- Frame of a hand-tightened jar clamp on the end of a mill's left swinging arm.
- Datum: jar axis, level with the arm's middle; x outward, y toward the arm, z up; mm.
- Jars: 36 across, 55 to 63 long, end spigots 29.5 × 4, laid in from above.
- The frame holds the inner end. A moving jaw, 6 thick and 38 high, presses the outer end; it opens to 64 and slides on a flat at y 32, which stops it turning.
- The jaw's 8 mm screw runs in a nut with a 23.9 flange, between x 36.5 and a retaining ring at x 45. The ring has three M3 screws on a 16 radius, one at the top.
- A 5 mm lock pin drops on the nut at x 39.5, y 9; its sleeve has an 8.04 spigot.
- Arm: 24 wide, 30 high, ending at y 41.5, with an M8 thread.
- Clamping: 585 N, or 1,750 N from a strong hand. Shaking: 390 N along x, 30 Hz.
- A second clamp swings opposite: stay within x -45.5.
- Wiped with detergent or 70% ethanol; 400 a year.

Cut from solid, this C-shaped frame would start as a block of 90 × 63 × 38 mm, 215 cm³, for about 63 cm³ of part. I have it investment cast in 17-4PH stainless steel, then machined and aged. The steel stands detergent and ethanol and is strong enough for thin sections, which matters because all its mass is shaken.

The fixed jaw is 6 mm thick. With a strong hand on the wheel, its root sees 1,750 × 30 / (38 × 6² / 6) = 230 MPa, well below what the aged steel bears. A half-round ledge, 30 mm across and open at the top, carries the jar's spigot.

The outer leg is 11 mm thick, to hold a 24 mm pocket for the nut, 8.5 mm deep. The lock pin's hole comes down into this pocket from above.

The back is 12 mm thick. A slot 24.1 mm wide and 2.5 mm deep fits over the arm's end and takes the sideways shaking, at 390 / (2.5 × 30) = 5 MPa. The countersunk M8 screw then only has to pull.

The part in OpenSCAD (millimetres):

```openscad
// Left yoke. The origin lies on the jar's axis in the mill's middle: the arm's middle is at x -57, and outward is -x.

$fn = 96;

eps = 0.01;
CLEAR = 9;  // M8 screw hole
PITCH = 0.5;  // M3
ARM_X = 57;
YOKE_H = 38;
BACK_Y = 32;
BACK_T = 12;
YOKE_FILLET = 2;
JAW_X = 15;
JAW_T = 6;
JAW_LEDGE = 1.5;
LEG_X = 91;
LEG_T = 11;
FACING = 1;
RELIEF_X = 82;
RELIEF = 0.5;
BOSS_D = 11;
BOSS_H = 3;
BOSS_Y = 34;
CRADLE_D = 30;
CRADLE_RISE = 2;
KEY_DEPTH = 2.5;
YOKE_SINK = 16.4;
RING_TAP = 7.5;
SPINDLE_D = 8;
HUB_SEAT = 24;
HUB_X = 93.5;
TOOTH_FLOOR = 8;
RING_X = LEG_X + LEG_T;
RING_SCREW_R = 16;
RING_SCREWS = [for (a = [90, 210, 330]) RING_SCREW_R * [cos(a), sin(a)]];
LOCK_X = 96.5;
LOCK_OFF = 9;  // off the axis, so that the hub lifts the pin one way and is stopped the other
SPIGOT_D = 8;
SPIGOT_L = 4;
GUIDE_D = 5.2;
SPIGOT_HOLE = SPIGOT_L + 0.2;
GUIDE_L = YOKE_H / 2 - TOOTH_FLOOR + 0.5;
ARM_W = 24;

// Points of a quarter arc about (x, y), from angle a to angle b.
function arc(x, y, r, a, b, n = 24) =
    [for (i = [0:n]) let (t = a + (b - a) * i / n) [x + r * cos(t), y + r * sin(t)]];

// A hole from the origin along -z: d for depth, and below a thread 3 pitches of core drill; it ends in the drill's point.
module blind_hole(d, depth, core = undef) {
    threaded = !is_undef(core);
    drill = threaded ? core : d;
    end = threaded ? depth + 3 * PITCH : depth;
    steps = threaded ? [[drill / 2, -depth], [drill / 2, -end]] : [];
    rotate_extrude()
        polygon(concat(
            [[0, eps], [d / 2, eps], [d / 2, -depth]],
            steps,
            [[0, -end - 0.3 * drill]]
        ));
}

module tapped(d, depth) {
    blind_hole(d, depth, d - PITCH);
}

// Extrudes a profile drawn in y and z from x outward.
module along_x(x, thick) {
    translate([x, 0, 0])
        rotate([90, 0, 90])
            linear_extrude(thick)
                children();
}

// A round-nosed jaw from x outward that reaches back along y.
module jaw(x, thick, back) {
    along_x(x, thick) {
        circle(d = YOKE_H);
        translate([0, -YOKE_H / 2])
            square([back, YOKE_H]);
    }
}

// The half ring in which a jar's end lies.
module cradle(x, thick) {
    along_x(x - eps, thick + eps)
        difference() {
            circle(d = YOKE_H);
            hull() {
                circle(d = CRADLE_D);
                translate([0, YOKE_H])
                    circle(d = CRADLE_D);
            }
            translate([-YOKE_H / 2 - 1, CRADLE_RISE])
                square([YOKE_H + 2, YOKE_H]);
        }
}

module boss() {
    r = BOSS_H - 0.5;
    translate([JAW_X, BOSS_Y, 0])
        rotate([0, -90, 0])
            rotate_extrude()
                polygon(concat(
                    [[0, -1], [BOSS_D / 2, -1]],
                    arc(BOSS_D / 2 - r, BOSS_H - r, r, 0, 90),
                    [[0, BOSS_H]]
                ));
}

// Drawn as the right one and mirrored, with stock on the leg's outer face.
module yoke_casting() {
    back = BACK_Y + BACK_T;
    f = YOKE_FILLET;
    mirror([1, 0, 0]) {
        translate([0, 0, -YOKE_H / 2])
            linear_extrude(YOKE_H)
                polygon(concat(
                    [[JAW_X, 0], [JAW_X + JAW_T, 0]],
                    arc(JAW_X + JAW_T + f, BACK_Y - f, f, 180, 90),
                    [[RELIEF_X, BACK_Y], [RELIEF_X, BACK_Y + RELIEF]],
                    arc(LEG_X - f, BACK_Y + RELIEF - f, f, 90, 0),
                    [[LEG_X, 0], [RING_X + FACING, 0]],
                    arc(RING_X + FACING - f, back - f, f, 0, 90),
                    arc(JAW_X + f, back - f, f, 90, 180)
                ));
        jaw(JAW_X, JAW_T, 1);
        jaw(LEG_X, LEG_T + FACING, 1);
        cradle(JAW_X + JAW_T, JAW_LEDGE);
        boss();
    }
}

// A place on the leg's outer face, with z outward.
module outer(y, z) {
    translate([-RING_X, y, z])
        rotate([0, -90, 0])
            children();
}

difference() {
    yoke_casting();

    // the leg's outer face
    translate([-RING_X - 2 * FACING, -YOKE_H, -YOKE_H])
        cube([2 * FACING, 3 * YOKE_H, 2 * YOKE_H]);

    // spindle hole and hub seat
    outer(0, 0) {
        translate([0, 0, -LEG_T - eps])
            cylinder(d = SPINDLE_D + 0.5, h = LEG_T + 2 * eps);
        translate([0, 0, HUB_X - RING_X])
            cylinder(d = HUB_SEAT, h = RING_X - HUB_X + eps);
    }

    // ring screws
    for (p = RING_SCREWS)
        outer(p[0], p[1])
            tapped(3, RING_TAP);

    // lock
    translate([-LOCK_X, LOCK_OFF, YOKE_H / 2]) {
        blind_hole(GUIDE_D, GUIDE_L);
        translate([0, 0, -SPIGOT_HOLE])
            cylinder(d = SPIGOT_D, h = SPIGOT_HOLE + eps);
    }

    // key slot for the arm
    translate([-ARM_X, BACK_Y + BACK_T, 0])
        cube([ARM_W + 0.1, 2 * KEY_DEPTH, YOKE_H + 2 * eps], center = true);

    // countersunk arm screw
    translate([-ARM_X, BACK_Y, 0])
        rotate([90, 0, 0]) {
            translate([0, 0, -BACK_T - eps])
                cylinder(d = CLEAR, h = BACK_T + 2 * eps);
            translate([0, 0, -YOKE_SINK / 2])
                cylinder(r1 = 0, r2 = YOKE_SINK / 2 + eps, h = YOKE_SINK / 2 + eps);
        }
}
```
